Top half of a handheld controller that stows a folded toy drone between its sticks. Millimetres from the drone's centre; z from the table.

1. Lower half: meets at z 6. Its lip rises 1.5 inside the wall with 0.15 of play, and is cut away at the rear from x −6 to 9. Its screw towers end at z 18, at (±52, −48.2) and (±55, 17.5).
2. Circuit board: top face z 15.2, screws at (±52.5, −28) and (±40, 7).
3. Sticks: pivots (±41.5, −10.5, 21.5), domes of radius 12.6.
4. Keys: 7.6 across at x ±58.8, y −22.5, −9.6 and 3.3, and at (±47.8, 11); one 10.6 across at (36, 17). Each has two ears at z 29 to 30 that reach 1.1 past its edge: 1.6 wide at the rear, 2.6 at the front.
5. Drone: 50.5 square, belly at z 12. Pods 8.2 across at (21.2, −1.7) and its quarter turns, with feet 3.8 below the belly. Each foot reaches 6.4 from its pod's axis toward the arm's pivot, at (16.6, −16.6) and its quarter turns.
6. Lid: 56.4 wide, front y −29.2, rim z 31. Hinge axis y 25.6, z 29.5, pins 2.4 across with 1.8 tips that end at x ±30.4, on ears down to z 27.65. Latch tab 11.2 wide, down to z 23.8; bead tip y −30.2, z 25.6.
7. Room: 150 x 100.
8. Survives a 1 m drop at 160 g.
9. 200,000 a year.

Nearly everything here is an interface, so one ABS moulding carries them all and no tolerance is lost between pieces. It parts at the seam; the core fills the space round the drone's bay. Walls are 1.5 mm, and 1.2 mm at the sockets for the drone's feet.

The bay is 53.4 mm square at the rim and narrows by 1 degree of draft. Its floor at z 12 carries the belly. Four sockets, 9 mm across and 4.4 mm deep, leave about 0.5 mm round each foot and 0.6 mm under it, and 1.2 mm chamfers guide a drone dropped in askew. Beside the sticks the bay walls bulge inward, which leaves 2.7 mm to each dome.

Key holes have 0.2 mm of play a side. Two ribs under the deck at each hole keep the key from turning. Bosses 4.4 mm across reach down to the board and the towers, with pilots for 2 mm tapping screws. A lip at the bay's front holds the latch bead, and upward-open cradles take the hinge pins, whose tips snap 0.7 mm under the deck and so hold the lid.

CAD program (CadQuery, mm):

```python
"""Upper housing."""

import math
import cadquery as cq

DRAFT, FINE_DRAFT = 1, 0.6
DECK, SEAM, WALL = 32, 6, 1.5
CEILING = DECK - WALL
FRONT, SIDE, REAR = -56.5, 65.1, 28.6
BAND_Y, BAND_Z, BAND_HALF = -54.4, 26.6, 33.2
PLAN = [(34.4, BAND_Y, 3), (39.3, FRONT, 3), (66.5, FRONT, 11), (66.5, -38.6, 4), (SIDE, -36, 4), (SIDE, 12, 4),
        (68.4, 17.5, 5), (67, 24, 5), (50, 31.3, 30), (40.2, 32.4, 3), (37, REAR, 3)]  # right half: x, y, corner radius
GRIP_PROFILE = [(-48.9, 0, 4), (-51.5, 1.2, 4), (-58.4, 0.3, 18), (-73, -8, 0)]  # y, height over the deck, radius
GRIP_SKEW, EDGE_ROUND = 0.15, 1.8
PANEL_HALF, PANEL_FRONT, PANEL_REAR, GROOVE = 60, -30.9, 10, 0.6
TOWERS, TOWER_TOP = [(x * s, y) for x, y in ((52, -48.2), (55, 17.5)) for s in (1, -1)], 18
BOSS_R, PILOT_R = 2.2, 0.8  # for 2 mm tapping screws
BAY_HALF, BAY_FLOOR, SOCKET_R, SOCKET_DEPTH, BULGE_R = 26.7, 12, 4.5, 4.4, 16.8
SOCKET_LEAD_IN = 1.2
BELLY_RECESS = [(10.6, -15, 1), (10.6, 3, 1.5), (15, 10, 1.7), (11.8, 12.8, 1.7), (7.2, 7.4, 1.5)]
LID_HALF = 28.2
LID_FRONT = -29.2
LID_RIM = 31
LID_PLAY = 0.3
HINGE_Y = 25.6
HINGE_Z = 29.5
HINGE_PIN_R = 1.2
CRADLE_END = 29.7
NOTCH_X, NOTCH_END = 25.05, 28.4
CRADLE_LEAD_IN = 0.35
SNAP_ANGLE = 30
REBATE_HALF, REBATE_FRONT = LID_HALF + LID_PLAY, LID_FRONT - LID_PLAY
TAB_HALF = 5.6
TAB_END = 23.8
CATCH_Z = 26.1
STICK_X = 41.5
STICK_Y = -10.5
STICK_Z = 21.5
STICKS = [(STICK_X, STICK_Y), (-STICK_X, STICK_Y)]
RING_R, OPENING_R, RING_HEIGHT = 12.4, 9.3, 1.5
KEY_X = 58.8
KEY_Y = -9.6
KEY_PITCH = 12.9
KEY_R = 3.8
KEY_PLAY = 0.2
KEY_TRAVEL = 0.25
KEYS = [(x * s, y) for s in (1, -1) for x, y in [*((KEY_X, KEY_Y + k * KEY_PITCH) for k in (-1, 0, 1)), (47.8, 11)]]
LARGE_KEY, LARGE_KEY_R = (36, 17), 5.3
KEY_EARS = CEILING - 1.5
NARROW_EAR = 1.6
DOME_RELIEF = 0.5
BOARD_Z, BOARD_T = 14, 1.2
BOARD_TOP = BOARD_Z + BOARD_T
BOARD_SCREWS = [(x * s, y) for x, y in ((52.5, -28), (40, 7)) for s in (1, -1)]
PIVOT = 16.6
CORNERS = (0, 90, 180, 270)  # turns from the front right corner
ARM_LENGTH, ARM_HALF, ARM_OPEN, ARM_SWING = 15.6, 2.2, -45, 118
ARM_FOLDED = ARM_OPEN + ARM_SWING
FOOT_X = 9.2


def tan(degrees):
    return math.tan(math.radians(degrees))


def level(z):
    return cq.Plane.XY((0, 0, z))


def both_sides(half):
    return [*half, *((-c[0], *c[1:]) for c in half[::-1])]


def sides(corners):
    """For each corner: its point, the directions back and ahead, its radius."""
    points = [cq.Vector(c[0], c[1]) for c in corners]
    for k, here in enumerate(points):
        back, ahead = (points[k - 1] - here).normalized(), (points[(k + 1) % len(points)] - here).normalized()
        yield here, back, ahead, (*corners[k], 0)[2]


def outline(plane, corners):
    """A polygon on the plane through (x, y) or (x, y, corner radius)."""
    ends = []
    for here, back, ahead, radius in sides(corners):
        reach = radius / math.tan(back.getAngle(ahead) / 2)
        ends.append((here + back * reach, here + ahead * reach))
    drawn = cq.Workplane(plane).moveTo(ends[-1][1].x, ends[-1][1].y)
    for start, end in ends:
        drawn = drawn.lineTo(start.x, start.y)
        if (end - start).Length > 1e-6:
            drawn = drawn.tangentArcPoint(end, relative=False)
    return drawn.close()


def inset(corners, amount):
    """The corners of the polygon with every side drawn in by that amount."""
    area = sum(a[0] * b[1] - a[1] * b[0] for a, b in zip(corners, [*corners[1:], corners[0]]))
    result = []
    for here, back, ahead, radius in sides(corners):
        sine = ahead.cross(back).z * math.copysign(1, area)  # negative at an inner corner
        point = here + (back + ahead) * (amount / sine)
        result.append((point.x, point.y, radius - amount * math.copysign(1, sine) if radius else 0))
    return result


def frame(x0, x1, y0, y1, radius=0):
    return [(x0, y0, radius), (x1, y0, radius), (x1, y1, radius), (x0, y1, radius)]


def ruled(first, second):
    return cq.Workplane(obj=cq.Solid.makeLoft([first.val(), second.val()], True))


def drafted(corners, start, end, angle=DRAFT):
    """The polygon, true at the height start, drawn to the height end and narrowing on its way."""
    return ruled(outline(level(start), corners), outline(level(end), inset(corners, abs(end - start) * tan(angle))))


def turned(profile):
    """A solid of revolution about z through (radius, z) or (radius, z, corner radius)."""
    return outline("XZ", profile).revolve(360, (0, 0), (0, 1))


def pin(radius, start, end, angle=FINE_DRAFT):
    return turned([(0, start), (radius, start), (radius - abs(end - start) * tan(angle), end), (0, end)])


def copies(body, places):
    """The body at each of the points or locations."""
    placed = cq.Workplane().pushPoints(places).eachpoint(lambda place: body.val().moved(place))
    return cq.Workplane(obj=cq.Compound.makeCompound(placed.vals()))


def edges_between(body, first, second):
    others = body.faces().filter(second).edges().vals()
    return body.faces().filter(first).edges().filter(lambda e: any(e.isSame(o) for o in others))


def corner_place(turn, angle=0):
    """The pivot at one corner of the craft, its x axis at that angle."""
    return (cq.Location((0, 0, 0), (0, 0, 1), turn) * cq.Location((PIVOT, -PIVOT, 0))
            * cq.Location((0, 0, 0), (0, 0, 1), angle))


def band_scoop(wall):
    """The sloping band between the two front grips, right half."""
    slope = cq.Plane((0, BAND_Y, BAND_Z - wall), (1, 0, 0), (0, -0.26, 1))
    half, back = BAND_HALF + wall / 2, 11.4 + wall / 2
    sections = [
        outline(slope, [(-10, -12), (half + wider, -12), (half + wider, back + deeper, radius), (-10, back + deeper)])
        .translate(slope.zDir * rise)
        for rise, wider, deeper, radius in ((0, 0, 0, 2), (8, 8.2, 5, 7))
    ]
    return (
        ruled(*sections)
        .faces("<Z")
        .edges(cq.selectors.BoxSelector((-9, BAND_Y - 9, 0), (50, 0, 50)))
        .fillet(1)
    )


def housing_form(wall=0):
    """The upper housing as a solid; with a wall, the room inside it."""
    profile = outline("YZ", [(50, 0), (50, DECK - wall), *((y, DECK - wall + z, r) for y, z, r in GRIP_PROFILE),
                             (GRIP_PROFILE[-1][0], 0)])
    grips = cq.Solid.extrudeLinear(cq.Face.makeFromWires(profile.val()), cq.Vector(72, 72 * GRIP_SKEW, 0))
    form = drafted(inset(both_sides(PLAN), wall), SEAM, DECK + 4).intersect(grips).cut(band_scoop(wall))
    if not wall:
        # The rim of the band, then the edge all around
        form = form.edges(cq.selectors.BoxSelector((0.01, FRONT, DECK - 0.5), (40, -42, DECK + 2))).fillet(2)
        form = edges_between(
            form,
            lambda f: f.normalAt().z > 0.2,
            lambda f: abs(f.normalAt().z) < 0.05 and f.Center().x > 0.01,
        ).fillet(EDGE_ROUND)
    return form.mirror("YZ", union=True)


def bulge(radius):
    return turned([(0, 0), (radius + STICK_Z * tan(DRAFT), 0), (radius - radius * tan(DRAFT), STICK_Z + radius, radius - 0.2), (0, STICK_Z + radius)])


def socket(grow):
    """The socket for a pod and its foot, about the arm's pivot."""
    end = BAY_FLOOR - SOCKET_DEPTH - grow
    foot = frame(FOOT_X - 0.5 - grow, ARM_LENGTH, -ARM_HALF - 0.3 - grow, 0.6 + grow, 0.6 + grow)
    pod = pin(SOCKET_R + grow, BAY_FLOOR, end, DRAFT).translate((ARM_LENGTH, 0, 0))
    return drafted(foot, BAY_FLOOR, end).union(pod)


def keyhole(z, grow):
    """The outline of a socket."""
    radius, corner = SOCKET_R + grow, 0.6 + grow
    left, low, high = FOOT_X - 0.5 - grow, -ARM_HALF - 0.3 - grow, 0.6 + grow
    low_x, high_x = (ARM_LENGTH - math.sqrt(radius**2 - y**2) for y in (low, high))
    return (
        cq.Workplane(level(z))
        .moveTo(high_x, high)
        .lineTo(left + corner, high)
        .tangentArcPoint((left, high - corner), relative=False)
        .lineTo(left, low + corner)
        .tangentArcPoint((left + corner, low), relative=False)
        .lineTo(low_x, low)
        .threePointArc((ARM_LENGTH + radius, 0), (high_x, high))
        .close()
    )


def socket_chamfer():
    return ruled(keyhole(BAY_FLOOR - SOCKET_LEAD_IN - 0.1, -0.1), keyhole(BAY_FLOOR, SOCKET_LEAD_IN))


def bay_form(wall=0):
    """The hollow of the bay; with a wall, the tub that holds it."""
    half = BAY_HALF + wall
    places = [corner_place(turn, ARM_FOLDED) for turn in CORNERS]
    bay = drafted(frame(-half, half, -half, half, 1.5 + wall), LID_RIM, BAY_FLOOR - wall)
    if not wall:  # the sockets' chamfers lead the feet in when the craft is dropped in askew
        room = drafted(frame(-half, half, -half, half, 1.5), LID_RIM, BAY_FLOOR - SOCKET_DEPTH)
        bay = bay.union(copies(socket_chamfer(), places).intersect(room))
    bay = bay.cut(copies(bulge(BULGE_R - wall), STICKS))
    bay = bay.union(copies(socket(wall * 0.8), places))
    if wall:  # the rear socket joins the rear wall
        x, y, _ = (corner_place(90, ARM_FOLDED) * cq.Location((ARM_LENGTH, 0, 0))).toTuple()[0]
        bay = bay.union(drafted(frame(x - 3.7, x + 3.7, y, REAR - 1), BAY_FLOOR, BAY_FLOOR - SOCKET_DEPTH - wall * 0.8))
    recess = outline(level(BAY_FLOOR), inset(both_sides(BELLY_RECESS), -wall)).extrude(-0.8 - wall)
    return bay.union(recess)


def hinge_blocks():
    block = drafted(frame(BAY_HALF - 0.1, CRADLE_END, HINGE_Y - 4.6, REAR - 1), CEILING, HINGE_Z - 4.6, FINE_DRAFT)
    return block.mirror("YZ", union=True)


def lid_notches():
    """Room for the lid's tab and ears, and the cradles for its pins."""
    tab = drafted(frame(-TAB_HALF - 0.9, TAB_HALF + 0.9, REBATE_FRONT, -BAY_HALF + 1), LID_RIM, TAB_END - 1, FINE_DRAFT)
    ear = drafted(frame(NOTCH_X, NOTCH_END, HINGE_Y - 3, REAR + 1), LID_RIM, HINGE_Z - 2.7, FINE_DRAFT)
    width = 2 * HINGE_PIN_R + 0.2
    cradle = (
        cq.Workplane("YZ", origin=(LID_HALF, HINGE_Y, HINGE_Z + 2))
        .slot2D(4 + width, width, 90)
        .extrude(CRADLE_END - LID_HALF)
    )
    lead_in = outline(
        cq.Plane.XZ((0, HINGE_Y, 0)),
        [(CRADLE_END, DECK), (CRADLE_END + CRADLE_LEAD_IN, DECK), (CRADLE_END, DECK - CRADLE_LEAD_IN / tan(SNAP_ANGLE))],
    ).extrude(HINGE_PIN_R + 0.1, both=True)
    side = ear.union(cradle).union(lead_in)
    return tab.union(side).union(side.mirror("YZ"))


def key_guides(radius):
    """Two ribs under the deck, between which only a key's narrow ear fits: the key can't turn, nor go in the wrong way round."""
    gap, foot = NARROW_EAR / 2 + KEY_PLAY, KEY_EARS - KEY_TRAVEL
    rib = outline(
        cq.Plane.XZ((0, radius + KEY_PLAY + 0.05, 0)),
        [(gap, CEILING), (gap + 0.02, foot + 0.4), (gap + 0.25, foot), (gap + 1.25, foot), (gap + 1.3, CEILING)],
    ).extrude(-1.2)
    return rib.mirror("YZ", union=True)


def dome_relief():
    return pin(OPENING_R + DOME_RELIEF + 0.1, CEILING - 0.1, CEILING + DOME_RELIEF + 0.1, 45)


housing = housing_form().cut(housing_form(WALL))

# Bay: its tub, the collar under the lid's rebate, the lip for the latch
collar = frame(-REBATE_HALF - 1.3, REBATE_HALF + 1.3, REBATE_FRONT - 1.3, HINGE_Y - 4, 2)
lip = frame(-TAB_HALF - 2, TAB_HALF + 2, REBATE_FRONT - 1.25, -BAY_HALF - 0.5)
rebate = both_sides([(REBATE_HALF, REBATE_FRONT, 3.2), (REBATE_HALF, REAR + 1)])
housing = (
    housing.union(bay_form(WALL))
    .union(outline(level(CEILING), collar).extrude(LID_RIM - WALL - CEILING))
    .union(drafted(lip, CEILING, CATCH_Z, FINE_DRAFT))
    .union(hinge_blocks())
    .cut(bay_form())
    .cut(outline(level(LID_RIM), rebate).extrude(2))
    .cut(lid_notches())
)

# Panel line, stick rings and key holes
panel = frame(-PANEL_HALF, PANEL_HALF, PANEL_FRONT, PANEL_REAR, 3)
panel_line = (
    outline(level(DECK), inset(panel, -GROOVE / 2))
    .extrude(-0.35)
    .cut(outline(level(DECK), inset(panel, GROOVE / 2)).extrude(-0.35))
)
ring = turned([(0, DECK), (RING_R, DECK), (OPENING_R + 0.8, DECK + RING_HEIGHT, 0.8), (0, DECK + RING_HEIGHT)])
key_holes = (
    cq.Workplane(level(DECK))
    .pushPoints(KEYS)
    .circle(KEY_R + KEY_PLAY)
    .pushPoints([LARGE_KEY])
    .circle(LARGE_KEY_R + KEY_PLAY)
    .extrude(-WALL)
)
housing = (
    housing.cut(panel_line)
    .union(copies(ring, STICKS))
    .cut(copies(pin(OPENING_R + 0.06, DECK + RING_HEIGHT, CEILING, DRAFT), STICKS))
    .cut(copies(dome_relief(), STICKS))
    .cut(key_holes)
    .union(copies(key_guides(KEY_R), KEYS))
    .union(copies(key_guides(LARGE_KEY_R), [LARGE_KEY]))
)

# Bosses for the board and the lower housing
for places, end in ((BOARD_SCREWS, BOARD_TOP), (TOWERS, TOWER_TOP)):
    pilot = turned([(0, end), (PILOT_R + 0.3, end), (PILOT_R, end + 0.4), (PILOT_R - 0.12, CEILING - 0.5), (0, CEILING - 0.5)])
    housing = housing.union(copies(pin(BOSS_R, end, CEILING + 1, -FINE_DRAFT), places)).cut(copies(pilot, places))

result = housing
```
